A servo turns a small robot arm through this disc, which joins the servo's horn to the arm's post. Measure from the turning axis and the horn's top face, z = 0. The horn has two arms, 1.5 mm thick, snipped to 19.6 mm overall, tapering from 5.4 mm wide at the axis to 4.3 mm at the ends, with a 7.6 mm hub. A 5 mm bore in it goes down to a screw seat at z = -1.1, with the shaft's M2 thread starting at z = -2. The fixed servo collar ends at z = -4.4.

The post's 25 mm disc sits at z = 1.4. It has a central socket, 9.3 mm wide and 2 mm deep, and two M2 threads facing down, 8.7 mm either side of the axis and square to the horn's arms. The joint sees up to 180 N mm of servo torque and 44 N mm of tipping. Make 100 a year, for indoor use.

The torque should go through the horn's arms, not through friction under a screw. A 3.4 mm deep recess follows the horn with 0.15 mm a side. With the arms bearing about 8 mm out, 180 N mm is about 11 N on each, which solid PLA takes easily.

The disc is 25 mm across like the post's, and 4.8 mm thick, so its underside clears the collar by 1 mm. A 4.7 mm pilot stands in the recess and reaches the horn's own seat, so the centre screw clamps disc, horn and shaft together. That screw's head sits inside a 9 mm ring, 1.4 mm high, which also centres the post.

Two screws come up from below, with heads sunk in 4.6 mm counterbores 2.2 mm deep. It is printed on its underside in 0.1 mm layers, with supports under the recess and pilot.

The model, in CadQuery:

```python
"""Turntable. Here z = 0 is the disc's underside, 3.4 mm below the horn's top face."""

from math import sqrt
import cadquery as cq

FIT = 0.15  # a side, where a printed pocket locates a part
LEAD_IN = 0.4
LAYER = 0.2  # height of one step over a screw's seat: two printed layers of 0.1
HORN_TOP = 13.4
HORN_HUB_D = 7.6
HORN_SEAT, HORN_BORE = 12.3, 5
HORN_ROOT_W = 5.4
HORN_TIP_D = 3.8
HORN_HOLES = (5, 7.4, 9.8, 12.2)
DOUBLE_HORN_REACH, HORN_SNIP, SNIP_ROOM = 16, HORN_HOLES[2], 0.5  # the servo's double horn, snipped off through its third holes
M2_HEAD = 4
M2_CLEAR = 2.4
M2_BORE = 4.6
HOUSING_TOP = 20.6
TABLE_D = 25
TABLE_Z = 30.6
LOWER_T = 4.8
TABLE_SEAM = 0.5
TABLE_SCREWS = [(0, -8.7), (0, 8.7)]
TABLE_SEAT = 2.2
SPIGOT_D = 9
SPIGOT_H = 1.4
JOURNAL_LEAD = 0.3


def horn_outline(z, reach, snip, grow=0.0):
    """The double horn's outline at height z: a round hub and two tapering arms, snipped off square."""
    hub = HORN_HUB_D / 2 + grow
    tip, root_w, tip_w = reach - HORN_TIP_D / 2, HORN_ROOT_W / 2 + grow, HORN_TIP_D / 2 + grow
    slope = (root_w - tip_w) / tip
    # where an arm's flank leaves the hub
    a = 1 + slope**2
    x = (slope * root_w + sqrt((slope * root_w) ** 2 - a * (root_w**2 - hub**2))) / a
    y = root_w - slope * x
    end_w = root_w - slope * snip
    return (
        cq.Workplane("XY", origin=(0, 0, z))
        .moveTo(snip, -end_w)
        .lineTo(snip, end_w)
        .lineTo(x, y)
        .threePointArc((0, hub), (-x, y))
        .lineTo(-snip, end_w)
        .lineTo(-snip, -end_w)
        .lineTo(-x, -y)
        .threePointArc((0, -hub), (x, -y))
        .close()
    )


def horn_pocket(reach, depth, snip):
    """The room for a horn, with z = 0 at the underside of the servo's ears and the horn's top face at HORN_TOP; a pilot is left standing, so that the centre screw clamps on the horn's own seat."""
    bottom = HORN_TOP - depth
    pocket = horn_outline(bottom, reach, snip, FIT).extrude(depth)
    lead = (
        horn_outline(bottom, reach, snip, FIT)
        .offset2D(LEAD_IN, "intersection")
        .extrude(LEAD_IN, taper=45)
    )
    pilot = (
        cq.Workplane("XY", origin=(0, 0, HORN_SEAT))
        .circle(HORN_BORE / 2 - FIT)
        .extrude(HORN_TOP - HORN_SEAT)
        .faces("<Z")
        .edges()
        .chamfer(JOURNAL_LEAD)
    )
    return pocket.union(lead).cut(pilot)


def bridged_seat(hole, span):
    """Two steps, a slot and a square, that let a screw's seat at z = 0 be printed over its open bore."""
    return (
        cq.Workplane("XY")
        .rect(hole, span)
        .extrude(LAYER)
        .intersect(cq.Workplane("XY").circle(span / 2).extrude(LAYER))
        .union(cq.Workplane("XY").box(hole, hole, 2 * LAYER, centered=(True, True, False)))
    )


recess = HOUSING_TOP + HORN_TOP - TABLE_Z
spigot = (
    cq.Workplane("XY", origin=(0, 0, LOWER_T))
    .circle(SPIGOT_D / 2)
    .extrude(SPIGOT_H)
    .faces(">Z")
    .edges()
    .chamfer(LEAD_IN)
)
table = (
    cq.Workplane("XY")
    .circle(TABLE_D / 2)
    .extrude(LOWER_T)
    .edges("%CIRCLE")
    .chamfer(TABLE_SEAM)
    .union(spigot)
    .cut(cq.Workplane("XY", origin=(0, 0, LOWER_T)).circle(M2_HEAD / 2 + LEAD_IN).extrude(SPIGOT_H))
    .cut(horn_pocket(DOUBLE_HORN_REACH, recess, HORN_SNIP + SNIP_ROOM).translate((0, 0, recess - HORN_TOP)))
)

underside = cq.Workplane(cq.Plane(origin=(0, 0, 0), xDir=(1, 0, 0), normal=(0, 0, -1)))
table = (
    table.copyWorkplane(underside)
    .pushPoints([(0, 0)])
    .hole(M2_CLEAR)
    .copyWorkplane(underside)
    .pushPoints(TABLE_SCREWS)
    .cboreHole(M2_CLEAR, M2_BORE, TABLE_SEAT)
)
for x, y in TABLE_SCREWS:
    table = table.cut(bridged_seat(M2_CLEAR, M2_BORE).translate((x, y, TABLE_SEAT)))

result = table
```
